Three motor leads, each 1.6 mm thick and lying in a row, pass from a motor's rear shield into an electronics housing. This piece keeps them off the metal edges. The leads already carry a plug, 9.9 × 5.0 mm, which goes through the shield's window before this piece is fitted and through the housing's window after.

Take the joint between shield and housing as z = 0, rearwards positive, and measure down from the shaft axis.

- **Shield window:** 11.4 × 6.0 mm at z = -2.6, centred 20.2 mm down, opening rearwards at 5.7° a side.
- **Housing window:** 11.4 × 6.0 mm at z = 4, where the wall ends, centred 18.9 mm down, opening towards the motor at 5.5° a side.

The housing goes on after this piece and should keep it in. The motor may reach 110 °C. Nothing moves in service. Yearly need: 20,000.

The plug is larger than any opening that would hold the leads, so the piece must go round them afterwards. A 1 mm slit runs its full length from the opening to the side nearest the shaft. Silicone bends open for this and stands 110 °C.

The front part is a wedge that fills the shield's tapered window, 2.6 mm deep, so it cannot slip into the motor. The two windows are offset, and the housing wall overlaps the wedge's outer edge by about 1.2 mm. That holds it without glue.

A nose of 10 × 4.4 mm reaches 4 mm through the housing wall and keeps the leads off its edges. The opening is 7.6 × 2.2 mm at the nose's end and flares at 4° towards the motor. It takes the three leads side by side with play, so it guards them but does not seal. Nose walls are 0.8 to 1.1 mm.

The part in FreeCAD (millimetres):

```python
"""Lead grommet. z = 0 is the rear shield's back. It is slit to go round the plugged leads; its wedge sits in the shield's window, and the housing shuts it in."""

import math

import FreeCAD as App
import Part
from FreeCAD import Vector

STATOR_Y, MOTOR_L = 10.0, 56.0
REAR_FLOOR = 7.9
LEAD_WINDOW = (11.4, 6.0)
LEAD_CORNER = 1.5
SHIELD_WINDOW_R = 20.2
WINDOW_DRAFT, GROMMET_R, GROMMET_NOSE, GROMMET_BORE, GROMMET_SLIT = 5.7, 19.6, (10.0, 4.4), (7.6, 2.2), 1.0
SHEET_T = 0.5
STATOR_SHEETS = 71
STATOR_L = SHEET_T * STATOR_SHEETS
SHIELD_Y = STATOR_Y + STATOR_L
SHIELD_L = MOTOR_L - SHIELD_Y
HOUSING_FRONT = 4.0


def rounded_rectangle(length, width, corner, y, z):
    dx, dy = length / 2 - corner, width / 2 - corner
    centres = [(dx, dy), (-dx, dy), (-dx, -dy), (dx, -dy)]
    arcs = [
        Part.makeCircle(corner, Vector(cx, y + cy, z), Vector(0, 0, 1), 90 * i, 90 * (i + 1))
        for i, (cx, cy) in enumerate(centres)
    ]
    edges = []
    for i, arc in enumerate(arcs):
        following = arcs[(i + 1) % 4]
        edges += [arc, Part.makeLine(arc.Vertexes[-1].Point, following.Vertexes[0].Point)]
    return Part.Wire(edges)


def tapered_block(size, corner, y, z, height, taper):
    """A positive taper narrows the block away from z, a negative one widens it."""
    grow = -abs(height) * math.tan(math.radians(taper))
    start = rounded_rectangle(size[0], size[1], corner, y, z)
    end = rounded_rectangle(size[0] + 2 * grow, size[1] + 2 * grow, corner + grow, y, z + height)
    return Part.makeLoft([start, end], True, True)


def grommet_opening():
    return tapered_block(GROMMET_BORE, 1, -GROMMET_R, HOUSING_FRONT, REAR_FLOOR - SHIELD_L - HOUSING_FRONT, -4)


foot = REAR_FLOOR - SHIELD_L
wedge = tapered_block(LEAD_WINDOW, LEAD_CORNER, -SHIELD_WINDOW_R, foot, -foot, -WINDOW_DRAFT)
nose = tapered_block(GROMMET_NOSE, LEAD_CORNER, -GROMMET_R, 0, HOUSING_FRONT, 2)
grommet = wedge.fuse(nose).removeSplitter()
grommet = grommet.cut(grommet_opening())
slit = Part.makeBox(
    GROMMET_SLIT, GROMMET_NOSE[1], 2 * HOUSING_FRONT, Vector(-GROMMET_SLIT / 2, -GROMMET_R, -HOUSING_FRONT)
)
grommet = grommet.cut(slit).removeSplitter()

result = grommet
Part.show(result)
```
